A hollow piston slides along a fixed air tube, and this part closes the gap between them. The datum is the piston's end face. From there a hole 18 mm across goes 12 mm deep to a shoulder, and a 14 mm bore continues behind it. The part may not stand out of the hole.

The tube is ground stainless steel, 8 mm across, and on the same axis. It slides 140 mm at up to 0.85 m/s, and must touch nothing but its seal, a bought X-ring 8 × 11.1 × 1.8. At assembly the tube's end enters from the datum side.

Oiled air at up to 6.9 bar behind the part pushes it out of the hole with 141 N while the front is vented. It has no other fastening to rely on. Quantity: 300 a year.

The part has to stay put against 141 N with nothing else to hold it, so I press it in. The outside is 18.04 mm, an interference of 0.04 mm over nearly the full 12 mm length, and the shoulder sets its depth.

The bore is 8.4 mm, which leaves nearly 0.2 mm round the tube, so only the X-ring touches it. The ring's groove is 2 mm wide and lies in the middle. That leaves 5 mm of metal at each end and about 3.5 mm outside the groove.

The datum end of the bore has a 1 mm chamfer, twice the size of the others, to lead the tube in toward the ring. I turn it from brass bar, which cuts cleanly in a groove this small and does not rust in damp air.

The model, in CadQuery:

```python
"""Tube bush. Carries the air tube's seal; the tube touches nothing else in the piston."""

import cadquery as cq

PRESS = 0.04
EDGE, LEAD_IN = 0.5, 1  # chamfers
TUBE_D = 8
TUBE_BUSH_D = 18
TUBE_BUSH_L = 12
TUBE_BUSH_BORE = 8.4
TUBE_SEAL = (TUBE_D, 11.1, 2)  # a bought profile seal: the diameters that it lies between and its groove's width


def housing(seal, z):
    """A profile seal's groove, from z on."""
    inner, outer, groove = seal
    return (
        cq.Workplane("XY", origin=(0, 0, z))
        .circle(outer / 2)
        .circle(inner / 2)
        .extrude(groove)
    )


d = TUBE_BUSH_D + PRESS
bush = (
    cq.Workplane("XY")
    .circle(d / 2)
    .circle(TUBE_BUSH_BORE / 2)
    .extrude(TUBE_BUSH_L)
    .faces(">Z").edges().chamfer(EDGE)
    .faces("<Z").edges(cq.selectors.RadiusNthSelector(1)).chamfer(EDGE)
    .faces("<Z").edges(cq.selectors.RadiusNthSelector(0)).chamfer(LEAD_IN)
    .cut(housing(TUBE_SEAL, (TUBE_BUSH_L - TUBE_SEAL[2]) / 2))
)

result = bush
```
